- A vacuum test box carries a dial gauge on an upright pipe. This part joins the two, vacuum-tight, and lets the gauge be replaced.
- Datum: the shoulder under the gauge's stem; all depths are downwards on one vertical axis.
- Gauge: G1/4 male thread, 9 mm long; the stud's end face is at 11 mm, with a 5 mm pin reaching to 13 mm. It seals with that end face on a soft copper ring, 5.4 x 9.3 x 3.2 mm, and its shoulder must stay free.
- Pipe: 304 stainless, 16 x 2 mm, its square-cut end at 29.7 mm. This joint is permanent.
- Loads: the gauge's 0.15 kg, the force that crushes the ring, and 0.101 MPa from outside.
- 5 to 60 °C indoors.
- One per box, 40 boxes a year.

The gauge seals at the tip of its stud, so the socket needs a flat floor in the right place more than a good top face. I turn it from 304 bar, which welds to the 304 pipe; every feature is round and on one axis.

The socket is 13 mm deep. Stud and ring take 11 + 3.2 = 14.2 mm, so the gauge's shoulder stays 1.2 mm clear and all the tightening force goes into the copper. The thread runs 11 mm down, past the 7.8 mm that the gauge's thread reaches. A 5.5 mm hole through the floor passes the pressure and leaves the ring a seat.

The body is 25 mm across, with 5.9 mm of metal round the thread. Below it, a tail 18 mm across is bored to 12 mm. Its 3 mm wall heats more nearly like the pipe's 2 mm than a solid end would. A lip 1.5 mm long and 0.9 mm thick centres the pipe and melts into the butt weld.

The model, in CadQuery:

```python
"""Gauge socket. Its top face lies on z = 0, 1.2 mm below the gauge's shoulder."""

import cadquery as cq

G14 = 13.16
G14_CORE = 11.8
SOCKET_THREAD, SOCKET_DEPTH, SOCKET_BORE = 11, 13, 5.5  # EN 837 socket with a flat floor
SOCKET_D, SOCKET_L, TAIL_D, TAIL_L, TAIL_LIP = 25, 30, 18, 10, 1.5  # the lip pilots the pipe and melts into the butt weld
PIPE_D = 16
PIPE_WALL = 2
PIPE_SEAT = 16.2
PIPE_BORE = PIPE_D - 2 * PIPE_WALL

part = (
    cq.Workplane("XY")
    .circle(SOCKET_D / 2)
    .extrude(-(SOCKET_L - TAIL_L))
    .union(cq.Workplane("XY").circle(TAIL_D / 2).extrude(-SOCKET_L))
)
for d, depth in ((G14, SOCKET_THREAD), (G14_CORE, SOCKET_DEPTH), (SOCKET_BORE, SOCKET_L)):
    part = part.faces(">Z").workplane(origin=(0, 0, 0)).hole(d, depth)
for d, depth in ((PIPE_BORE, TAIL_L), (PIPE_SEAT, TAIL_LIP)):
    part = part.faces("<Z").workplane(origin=(0, 0, 0)).hole(d, depth)

result = part
```
